Two steel plates of small pruning shears, each 2.8 mm thick, cross at this bolt and meet in the plane z = 0. In front lie the swinging blade, bored 6.8 mm, and a 1.2 mm washer with a 7.0 mm hole. Behind lie the fixed plate, a 1.6 mm washer and an M6 locknut 7 mm high. The fixed plate's hole is 6.85 mm round with two flats 6.15 mm apart, and the bolt must not turn in it, or cutting would unwind the nut. The nut sets the rubbing contact between the plates and must have travel left for wear. The cutting load is 1,800 N across the bolt, along the flats. Users adjust it with ordinary spanners, outdoors in the wet. 100,000 a year.

All but the groove behind the thread is a headed shape, so I cold head it in 23MnB4, turn the groove, which no heading die can form, roll the thread, toughen it to class 10.9 and zinc plate it.

A 6.7 mm shoulder runs from the head through the blade and 2.0 mm into the fixed plate. It stops 0.8 mm short of that plate's outer face, so the nut clamps the plates and never the shoulder. Two flats 6.0 mm apart key it. They begin 0.5 mm inside the blade, which keeps their step clear of the fixed plate. The round sides bear the load: 1,800 N on 6.0 × 2.0 mm is 150 MPa.

The thread runs out into a 4.7 mm groove that begins 1.2 mm ahead of the nut's seat, so the nut can still be taken up. The bolt ends 1.6 mm beyond the nut, past its locking ring. The hexagon head takes an 8 mm spanner.

CAD program (OpenSCAD, mm):

```openscad
// Pivot bolt.

$fn = 96;

BLADE_T = 2.8;  // as ground
BORE = 6.8;  // as ground
HOOK_T = 2.8;  // the hook is the fixed plate; as ground
HEAD_AF = 8;
HEAD_H = 3.5;
HEAD_CHAMFER = 45;
WASHER_T = 1.2;
SHANK_D = BORE - 0.1;
SHANK_END = 0.8 - HOOK_T;  // the shoulder ends well inside the hook, clear of the rear washer
KEY_FLATS = 6;
FLATS_FROM = 0.5;  // the flats begin inside the blade, so their step stays clear of the hook
RELIEF_D = 4.7;
RELIEF_FROM = -3.2;
RELIEF_TO = -5;  // the thread runs out into this groove, so the nut has travel left
THREAD_D = 6;  // M6
THREAD_PITCH = 1;
BOLT_END = -13;
THREAD_BLANK = THREAD_D - 0.65 * THREAD_PITCH;

eps = 0.01;

// A head or nut on z = 0, its top corners chamfered at that slope.
module hexagon(flats, height, slope) {
    intersection() {
        cylinder(d = flats / cos(30), h = height, $fn = 6);
        cylinder(r1 = flats / 2 + height / tan(slope) - 0.1, r2 = flats / 2 - 0.1, h = height);
    }
}

seat = BLADE_T + WASHER_T;

module flats() {
    for (side = [-1, 1])
        translate([0, side * (KEY_FLATS + BORE) / 2, RELIEF_FROM])
            linear_extrude(FLATS_FROM - RELIEF_FROM)
                square([2 * BORE, BORE], center = true);
}

module bolt() {
    difference() {
        rotate_extrude()
            polygon([
                [0, BOLT_END], [THREAD_D / 2 - 0.5, BOLT_END], [THREAD_D / 2, BOLT_END + 0.5],
                [THREAD_D / 2, RELIEF_TO], [RELIEF_D / 2, RELIEF_TO],
                [RELIEF_D / 2, RELIEF_FROM], [THREAD_BLANK / 2, RELIEF_FROM], [SHANK_D / 2, SHANK_END],
                [SHANK_D / 2, seat + eps], [0, seat + eps],  // runs into the head
            ]);
        flats();
    }
    translate([0, 0, seat])
        hexagon(HEAD_AF, HEAD_H, HEAD_CHAMFER);
}

bolt();
```
